This part connects a changeable rubber suction cup to a robot's vacuum nipple. Heights are from the cup's top face, up positive.

- Cup: 60 Shore A rubber, top face 20 mm across. Its bore is 10.2 mm, from a 45 degree mouth 14 mm wide at 0 down to a roof at -8.5. It seals when stretched 5 to 10%.
- Below the roof, 15 mm of diameter is free. The work rises to -14.5 and must not be touched.
- Cup retention: over 49 N. Fitting it wet and pulling it off: by hand, under 100 N.
- Nipple: 1/8 NPTF male from above, sealing dry in a 1/8-27 NPSF port, up to 6.9 mm deep. Port face no higher than 12.
- Filter disc: 8 mm across, 0.7 mm thick, 7 mm clear. It stays in for good at the lower end; suction pushes it upward.
- Side load: 30.5 N at -28.
- Tightened with an ordinary spanner.
- 50,000 a year, -20 to 80 °C.

A dry-sealing thread wedges metal into metal, so the part is 6061-T6, turned from bar and anodised. The head is 20 mm round, to match the cup, and 8 mm high, with 17 mm flats. Full thread runs to 7.0 mm below the face, past the deepest nipple.

An 11 mm spigot stretches the 10.2 mm bore by 8%. A 45 degree cone under the head fills the bore's mouth. The barb, 13.5 mm across, starts at -8.5 and bears under the roof. Its edge is rounded 0.2 mm, and a nose at 30 degrees to the axis runs down to an 8.7 mm tip, which enters the bore freely. The tip ends at -13.0, 1.5 mm clear of the work.

The filter lies against a shoulder round the 7 mm bore, so suction seats it. A thin skirt is staked in to a 7.55 mm opening, which catches the disc's rim but leaves its mesh clear.

At the spigot's thinnest section, 11 mm over 8.7 mm, the side load gives 30.5 × 26.5 / 79.5 = 10 MPa.

CAD program (CadQuery, mm):

```python
"""Fitting."""

from math import radians, tan
import cadquery as cq

CUP_H = 28
ROOF_Z = 19.5
HEAD_D = 20
HEAD_H = 8
TOP_D = 14
CROWN_H = 1.5
FLATS = 17  # for a 17 mm spanner
PORT_PITCH = 0.941  # 1/8-27 NPSF, ASME B1.20.3
PORT_FLANKS = 60
PORT_PITCH_D = 9.41  # the standard allows 9.37 to 9.46
PORT_ROOT_FLAT = 0.13  # of the dryseal form
PORT_DRILL = 8.7  # the standard's minor diameter: the crests close on the nipple's roots
PORT_LENGTH = 6  # of full thread below the countersink; a nipple goes in 6.9 from the face at most
PORT_RUN_OUT = 0.9
PORT_DEPTH = 14  # of the drill's full diameter, with room for chips
PORT_SINK_D = 10.7
DRILL_POINT = 140
BORE_D = 7
SPIGOT_D = 11
ROOT_H = 1.5  # 45 degree cone between head and spigot
BARB_D = 13.5  # goes in wet with about 55 N, and lets go at about 80 N
BARB_LAND = 0.3
BARB_R = 0.2
NOSE_D = 9.6  # the nose starts under the neck's bore, and opens it
NOSE_ANGLE = 30  # to the axis
SKIRT_H = 0.8  # at the nose's tip, staked in over the mesh's rim
STAKE = 0.3
SEAT_PLAY = 0.15  # round the mesh
SEAT_LEAD = 0.3
MESH_D = 8
MESH_H = 0.7
SPIGOT_L = CUP_H - ROOF_Z
PORT_D = round(PORT_PITCH_D + (PORT_PITCH / 2 - PORT_ROOT_FLAT) / tan(radians(PORT_FLANKS / 2)), 2)
THREAD_DEPTH = (PORT_SINK_D - PORT_DRILL) / 2 + PORT_LENGTH + PORT_RUN_OUT
NOSE_SLOPE = tan(radians(NOSE_ANGLE))
NOSE_TOP_Z = -SPIGOT_L - BARB_LAND
MESH_Z = NOSE_TOP_Z - (BARB_D - NOSE_D) / 2 / NOSE_SLOPE
TIP_Z = MESH_Z - SKIRT_H
SEAT_D = MESH_D + SEAT_PLAY
SEAT_Z = MESH_Z + MESH_H


def revolved(*points):
    return cq.Workplane("XZ").polyline(points).close().revolve()


def make_fitting_blank():
    """The fitting as machined, before the mesh is staked in."""
    drill_z = HEAD_H - PORT_DEPTH
    point_h = (PORT_DRILL - BORE_D) / 2 / tan(radians(DRILL_POINT / 2))

    # Skirt, nose, barb, spigot and head
    outside = revolved(
        (0, TIP_Z), (NOSE_D / 2, TIP_Z), (NOSE_D / 2, MESH_Z), (BARB_D / 2, NOSE_TOP_Z), (BARB_D / 2, -SPIGOT_L),
        (SPIGOT_D / 2, -SPIGOT_L), (SPIGOT_D / 2, -ROOT_H), (SPIGOT_D / 2 + ROOT_H, 0),
        (HEAD_D / 2, 0), (HEAD_D / 2, HEAD_H - CROWN_H), (TOP_D / 2, HEAD_H), (0, HEAD_H),
    )
    outside = (
        outside.edges("%CIRCLE")
        .filter(lambda e: abs(e.radius() - BARB_D / 2) < 0.01)
        .edges(">Z")
        .fillet(BARB_R)
    )

    # Air way: mesh seat, bore, core hole, thread and countersink
    air_way = revolved(
        (0, TIP_Z), (SEAT_D / 2 + SEAT_LEAD, TIP_Z), (SEAT_D / 2, TIP_Z + SEAT_LEAD), (SEAT_D / 2, SEAT_Z),
        (BORE_D / 2, SEAT_Z), (BORE_D / 2, drill_z - point_h), (PORT_DRILL / 2, drill_z),
        (PORT_DRILL / 2, HEAD_H - THREAD_DEPTH), (PORT_D / 2, HEAD_H - THREAD_DEPTH),
        (PORT_D / 2, HEAD_H - (PORT_SINK_D - PORT_D) / 2), (PORT_SINK_D / 2, HEAD_H), (0, HEAD_H),
    )

    # Spanner flats, front and back
    flats = cq.Workplane("XY").rarray(1, FLATS + HEAD_D, 1, 2).rect(HEAD_D, HEAD_D).extrude(HEAD_H)
    return outside.cut(air_way).cut(flats)


seat, nose = SEAT_D / 2, NOSE_D / 2

# A hollow cone punch stakes the skirt in over the mesh
staked = revolved(
    (seat, TIP_Z), (nose, TIP_Z), (nose, MESH_Z), (seat - STAKE, MESH_Z), (seat - STAKE, TIP_Z + SEAT_LEAD)
)

# Its outside then runs on with the nose, and leaves no edge to cut the neck
outer_waste = revolved((nose - SKIRT_H * NOSE_SLOPE, TIP_Z), (nose, TIP_Z), (nose, MESH_Z))

result = make_fitting_blank().union(staked).cut(outer_waste)
```
